- Purpose: wipes the wall of a 282 mm steel tube and folds a foil bag ahead of it as a press goes down.
- Clamped between two metal discs of 268 mm by eight M8 screws on a 120 mm radius, first at 13°.
- In the middle, a hexagon nut 30 mm across flats and 10 mm high stands under the upper disc.
- Four vents pass through all three discs on a 42.5 mm radius, first at 13°; 9 mm in the upper disc, 10 mm in the lower.
- Load: up to 3.0 kN, spread over the discs.
- Between 20 °C when loading and 190 °C in hot adhesive, which must not stick.
- 100 a year, with no moulds.

PTFE is the natural choice: adhesive doesn't stick to it and it stands 190 °C. But it grows about 2.2 percent over 170 K, and that sets nearly every size.

The disc is 276 mm cold, so it reaches the 282 mm bore only when fully hot. Until then it stands 3 mm clear all round, and some melt can pass. It overhangs the metal discs by 4 mm, so they never touch the tube.

The screw holes are 12 mm for M8 and sit on a 118.5 mm radius, not 120. Cold, their outer edges lie 0.5 mm from the screws and centre the disc; hot, they move out 2.6 mm and still clear. The 42 mm centre hole clears the nut, and 12 mm of thickness covers its height. It is routed from sheet, with a 2 mm chamfer on the lower edge to lead it into the tube.

The model, in FreeCAD:

```python
"""Wiper."""

from math import cos, radians, sin
import FreeCAD as App
import Part
from FreeCAD import Vector


def circle_of(radius, number, start):
    return [(radius * cos(radians(start + k * 360 / number)), radius * sin(radians(start + k * 360 / number))) for k in range(number)]


WIPER_D = 276
WIPER_T = 12
WIPER_LEAD = 2
PLATEN_VENTS = circle_of(42.5, 4, 13)
WIPER_HOLE, WIPER_HOLES = 12, circle_of(118.5, 8, 13)  # they centre the cold wiper on its screws and let it grow

wiper = Part.makeCylinder(WIPER_D / 2, WIPER_T, Vector(0, 0, -WIPER_T))
bottom_edges = [e for e in wiper.Edges if e.CenterOfMass.z < -WIPER_T + 0.01]
wiper = wiper.makeChamfer(WIPER_LEAD, bottom_edges)  # leads it into the tube

holes = [Part.makeCylinder(42 / 2, WIPER_T + 2, Vector(0, 0, -WIPER_T - 1))]
for x, y in WIPER_HOLES + PLATEN_VENTS:
    holes.append(Part.makeCylinder(WIPER_HOLE / 2, WIPER_T + 2, Vector(x, y, -WIPER_T - 1)))
wiper = wiper.cut(holes)

result = wiper
Part.show(result)
```
